Front wheel of a crawler's rubber track. It turns on a fixed 25 mm axle between two fork legs that stand 90 mm apart.

The track's steel cores, 25 in diameter, must run round it with their centres at radius 114.5. Two rows of guide lugs pass beside the rim, 26 mm apart, and reach in to radius 83.

Measured from the wheel's middle plane, on both sides:
- ball bearing 25 x 52 x 15, outer face at 25.1
- lip seal, 52 outside and 7 wide, air side at 33.1
- a fixed shield, 59 in diameter, from 33.6 to 36.1

The wheel holds its own oil, filled from outside. The track spring loads it with 4.9 kN, and 10.4 kN when a stone gets in. It turns at about 60 rpm under sludge and water jets. 50 a year.

The rim's radius follows from the cores: 114.5 - 12.5 = 102. It is 22 wide, so it runs between the lugs with 2 mm on either side and guides the track.

I turn it in one piece from a sawn slug of C45. Rim and first bearing seat are cut in one chucking, which keeps them concentric; the second seat follows in soft jaws bored to the rim.

The hub is 70 in diameter and 71 wide. Each bearing sits against a shoulder 2.5 high, with the 47 mm bore between them as the oil space. Outside the seal, a 60 mm recess surrounds the shield with a gap of 0.5, so a jet has no straight way to the lip. A 45 degree cone joins hub and disc. The G1/8 filling hole enters there, and a 3 mm passage leads on to the oil space between the bearings.

CAD program (FreeCAD, mm):

```python
"""Idler."""

import math
import FreeCAD as App
import Part
from FreeCAD import Vector

T6 = 6.35
PITCH = {5: 0.8, 6: 1, 8: 1.25, 10: 1.5, 12: 1.75, 16: 2, 20: 2.5, 48: 1.5, 50: 1.5}
TAP_DRILL = {5: 4.2, 6: 5, 8: 6.8, 10: 8.5, 12: 10.2, 16: 14, 20: 17.5}
G18, G14, G38, G12, G34 = 9.73, 13.16, 16.66, 20.96, 26.44
PITCH.update({G18: 0.907, G14: 1.337, G38: 1.337, G12: 1.814, G34: 1.814})
TAP_DRILL.update({G18: 8.8, G14: 11.8, G38: 15.5, G12: 19, G34: 24.5})
CORE_R, CORE_D = 114.5, 25  # forged cores between the sprocket holes
BEAM_W = 130
BEAM_IN = BEAM_W / 2 - T6
ROLLER_W = 110
ROLLER_DISH = 6
IDLER_BEARING = (52, 15, 33.6)
SEAT_UNDER = 0.015
SHOULDER = 2.5
SHIELD_D = 59
SHIELD_GAP = 0.5
SEAL_AT = 8
HUB_STACK = 10.5
ROLLER_SPAN = ROLLER_W / 2 - ROLLER_DISH - HUB_STACK
RING_END = BEAM_IN - 0.25 - ROLLER_SPAN  # from a bearing's outer face to the fork leg, where the shield's ring ends
FILL_THREAD = 10
FILL_WAY = 3
FILL_WAY_L = 29
IDLER_R, IDLER_W, IDLER_HUB = CORE_R - CORE_D / 2, 22, 70
FORK_IN = 45
IDLER_SPAN = FORK_IN - RING_END


def tan(degrees):
    return math.tan(math.radians(degrees))


def half_section(*corners):
    """Half the section (r, z) of a round piece."""
    points = [Vector(r, 0, z) for r, z in corners]
    return Part.Face(Part.makePolygon(points + points[:1]))


def both_ways(*corners):
    """Corners (r, z) and their mirror image below z = 0."""
    return [*corners, *[(r, -z) for r, z in corners[::-1]]]


def drilled_depth(d, depth):
    return depth + math.ceil(3 * PITCH[d])


def tapped_hole(d, depth):
    """A blind tapped hole down from z = 0, with its tap drill's point."""
    r, end = TAP_DRILL[d] / 2, drilled_depth(d, depth)
    section = half_section((0, 0), (d / 2, 0), (d / 2, -depth), (r, -depth), (r, -end), (0, -end - r / tan(59)))
    return section.revolve(Vector(0, 0, 0), Vector(0, 0, 1), 360)


def hub_bore(span, bearing):
    """The bore of a wheel from a bearing's shoulder out to the recess for the seal ring's shield."""
    d, width, _ = bearing
    r, floor, recess = (d - SEAT_UNDER) / 2, span + SEAL_AT, SHIELD_D / 2 + SHIELD_GAP
    return [(d / 2 - SHOULDER, span - width), (r, span - width), (r, floor - 0.5), (r + 0.5, floor), (recess, floor), (recess, span + HUB_STACK)]


IDLER_FILL = App.Placement(Vector(IDLER_HUB / 2 + 7, 0, IDLER_W / 2 + 5), App.Rotation(Vector(0, 1, 0), 45))


def idler_flank():
    face, r, w = IDLER_SPAN + HUB_STACK, IDLER_HUB / 2, IDLER_W / 2
    return [(r - 1, face), (r, face - 1), (r, w + 12), (r + 12, w), (IDLER_R - 3, w), (IDLER_R, w - 2)]


section = half_section(*both_ways(*hub_bore(IDLER_SPAN, IDLER_BEARING), *idler_flank()))
idler = section.revolve(Vector(0, 0, 0), Vector(0, 0, 1), 360)
fill_thread = tapped_hole(G18, FILL_THREAD)
fill_way = Part.makeCylinder(FILL_WAY / 2, FILL_WAY_L, Vector(0, 0, -FILL_WAY_L))
for hole in (fill_thread, fill_way):
    idler = idler.cut(hole.transformed(IDLER_FILL.toMatrix()))

result = idler
Part.show(result)
```
